The arm takes the palm's push to the blade of a desktop stapler. Sizes are from the pivot axis, x forward, z up, with the stroke finished.

- Hinge: a 4 mm pin through a bracket 19.6 mm wide outside. The arm goes round it.
- Blade: 12.6 x 0.46 mm, its top at z = 20.3. Its front face passes x = 125.7 at z = 0 and leans 1 degree, so that its lower end points forward. It is held by 2 mm rivets 3 mm each side of centre at z = 16.5.
- Lid below: top at z = 11.1, with a lug 3.2 mm wide under the arm's nose. The arm must land on it when the stapler is empty.
- Spring: 9 mm across, pushes up at x = 94 with up to 9 N.
- Plastic cap: snaps on with a 5 mm wide barb each side at x = 108, z = 15, reaching in 0.6 mm, and a 6 mm peg down through the top at x = 94.

The blade pushes back with 300 N while the palm bears 105 to 120 mm from the pivot, with up to 370 N. No lasting bend is allowed. 300,000 a year.

With the palm behind the blade, the nose is a short overhang under 300 N, and it decides the shape. A tab folded down at the front would be held along one edge only. I draw the nose in one with the sides, so its closed corners carry the thrust into both walls.

The arm is an inverted channel of 1.21 mm DC01, drawn, trimmed, pierced and painted. It is 22.6 mm wide, which leaves 0.29 mm a side over the bracket. The nose is about 10 mm deep, with 4.8 mm corners that the sheet can follow, and the top edges have a 1.5 mm inside radius.

The nose leans 1° to give the blade its angle. Below it a finger, 3.2 mm wide, reaches down to the lid's lug and ends an empty stroke.

The back is a flat arc of 750 mm radius, rising to the front. A 6 mm hole takes the cap's peg, and 7 x 3 mm windows take its barbs. Holes are pierced after drawing, so they stay in place.

The part in CadQuery (millimetres):

```python
"""Arm."""

from math import cos, radians, sin, sqrt
import cadquery as cq

ARM_T = 1.21
MAG_T = 0.91
COVER_T = 0.76
RIVET_PLAY = 0.1
EAR_R = 5.5
PIN_D = 4
PIN_HOLE = PIN_D + 0.15
MAG_TOP = 10.3
MAG_NOSE = 126.6
WALL_X = MAG_NOSE - MAG_T
COVER_TOP = MAG_TOP + COVER_T
LUG_W = 3.2
ARM_Y, ARM_R, ARM_EAR_R, ARM_REAR = 11.3, 1.5, 5.1, -2
CROWN_X, CROWN_Z, CROWN_R = 137, 23.4, 750  # summit and radius of the arm's back
ARM_END, ARM_END_Z = 123, 4.2
ARM_EDGE = [(22, -3.5), (55, -0.3), (88.5, 2.7), (94, 2.5), (96.5, 3.3), (ARM_END, ARM_END_Z)]
RECESS_X, RECESS_L, RECESS_W, RECESS_H, RECESS_R = 29, 9, 5.5, 0.8, 1.6
NOSE_CORNER, NOSE_LOW = 4.8, 13  # the drawn nose carries the blade, and its closed corners take the thrust into the walls
RETURN_X, PEG_HOLE = 94, 6
CATCH, CATCH_L, CATCH_H, CATCH_TILT = (108, 15), 7, 3, 6  # windows for the cap's barbs
BLADE_X = WALL_X + 0.05
BLADE_LEAN = 1  # springs the tip 0.25 against the front wall, so that it meets the first staple only
BLADE_RIVET_D, BLADE_RIVET_Y, BLADE_RIVET_Z = 2, 3, 16.5
CAP_NOSE = 137
SIDES = (1, -1)


def on_nose(body):
    """The body, drawn upright at the origin, set on the leaning nose."""
    return body.rotate((0, 0, 0), (0, 1, 0), -BLADE_LEAN).translate((BLADE_X, 0, 0))


def back_z(x, under=0):
    """Height of the arm's back at x, or of a skin so far under it."""
    return CROWN_Z - CROWN_R + sqrt((CROWN_R - under) ** 2 - (x - CROWN_X) ** 2)


def across(x):
    """The plane square to the arm's back at x, with its origin on the arc."""
    run = CROWN_X - x
    rise = sqrt(CROWN_R**2 - run**2)
    return cq.Plane(origin=(x, 0, back_z(x)), xDir=(0, 1, 0), normal=(rise, 0, run))


def arm_form(under):
    """All that lies within the arm's outer skin, or within a skin so far under it."""
    length = BLADE_X + 4 * EAR_R
    block = (
        cq.Workplane("XY")
        .box(length, 2 * (ARM_Y - under), 2 * CROWN_Z, centered=(False, True, False))
        .edges("|Z and >X")
        .fillet(NOSE_CORNER - under)
        .translate((ARM_T - under - length, 0, -2 * EAR_R - under))
    )
    back = [(x, back_z(x, under)) for x in range(-30, CROWN_X, 20)]
    below = (
        cq.Workplane("XZ", origin=(0, 2 * ARM_Y, 0))
        .spline(back)
        .lineTo(back[-1][0], back[-1][1] - 2 * CROWN_Z)
        .lineTo(back[0][0], back[0][1] - 2 * CROWN_Z)
        .close()
        .extrude(4 * ARM_Y)
    )
    form = (
        on_nose(block)
        .intersect(below)
        .faces(">Z")
        .edges("not <X")
        .fillet(ARM_R + ARM_T - under)
    )
    seat, proud = across(RECESS_X), 0.2
    outline = (
        cq.Sketch()
        .rect(RECESS_L + 2 * RECESS_H, RECESS_W + 2 * RECESS_H)
        .vertices()
        .fillet(RECESS_R)
    )
    recess = (
        cq.Workplane(cq.Plane(seat.origin + seat.yDir * (proud - under), seat.zDir, seat.yDir * -1))
        .placeSketch(outline)
        .extrude(RECESS_H + proud, taper=45)
    )
    return form.cut(recess)


def ear(angle):
    """The point of the ear's rim at this angle."""
    return ARM_EAR_R * cos(radians(angle)), ARM_EAR_R * sin(radians(angle))


knee = (ARM_END, NOSE_LOW)
profile = (
    cq.Workplane("XZ", origin=(0, 2 * ARM_Y, 0))
    .moveTo(*ear(165))
    .threePointArc(ear(219), ear(273))
    .lineTo(*ARM_EDGE[0])
    .threePointArc(ARM_EDGE[1], ARM_EDGE[2])
    .polyline(
        [
            *ARM_EDGE[3:],
            knee,
            (CAP_NOSE, NOSE_LOW),
            (CAP_NOSE, 2 * CROWN_Z),
            (ARM_REAR, 2 * CROWN_Z),
            (ARM_REAR, back_z(ARM_REAR, -1)),
        ],
        includeCurrent=True,
    )
    .close()
    .extrude(4 * ARM_Y)
    .edges("|Y")
    .edges(cq.selectors.BoxSelector((88, -1, 2), (ARM_END + 1, 1, NOSE_LOW + 1)))
    .fillet(2)
)
pin_hole = cq.Workplane("XZ", origin=(0, 2 * ARM_Y, 0)).circle(PIN_HOLE / 2).extrude(4 * ARM_Y)
windows = (
    cq.Workplane("XY")
    .box(CATCH_L, 4 * ARM_Y, CATCH_H)
    .edges("|Y")
    .fillet(ARM_T / 2)
    .rotate((0, 0, 0), (0, 1, 0), -CATCH_TILT)
    .translate((CATCH[0], 0, CATCH[1]))
)

# a finger on the nose lands on the cover's lug and ends the stroke
finger = (
    cq.Workplane("XY")
    .box(ARM_T, LUG_W, BLADE_RIVET_Z - COVER_TOP, centered=(False, True, False))
    .edges("|X")
    .fillet(ARM_T / 4)
    .translate((0, 0, COVER_TOP))
)
rivet_holes = (
    cq.Workplane("YZ", origin=(-2 * ARM_T, 0, 0))
    .pushPoints([(s * BLADE_RIVET_Y, BLADE_RIVET_Z) for s in SIDES])
    .circle((BLADE_RIVET_D + RIVET_PLAY) / 2)
    .extrude(4 * ARM_T)
)
# its axis runs along the way the cap leaves its mould, and the arm
peg_hole = (
    cq.Workplane("XY")
    .cylinder(4 * ARM_T, PEG_HOLE / 2)
    .rotate((0, 0, 0), (0, 1, 0), -CATCH_TILT)
    .translate((RETURN_X, 0, back_z(RETURN_X)))
)

result = (
    arm_form(0)
    .cut(arm_form(ARM_T))
    .intersect(profile)
    .cut(pin_hole)
    .cut(windows)
    .union(on_nose(finger))
    .cut(on_nose(rivet_holes))
    .cut(peg_hole)
)
```
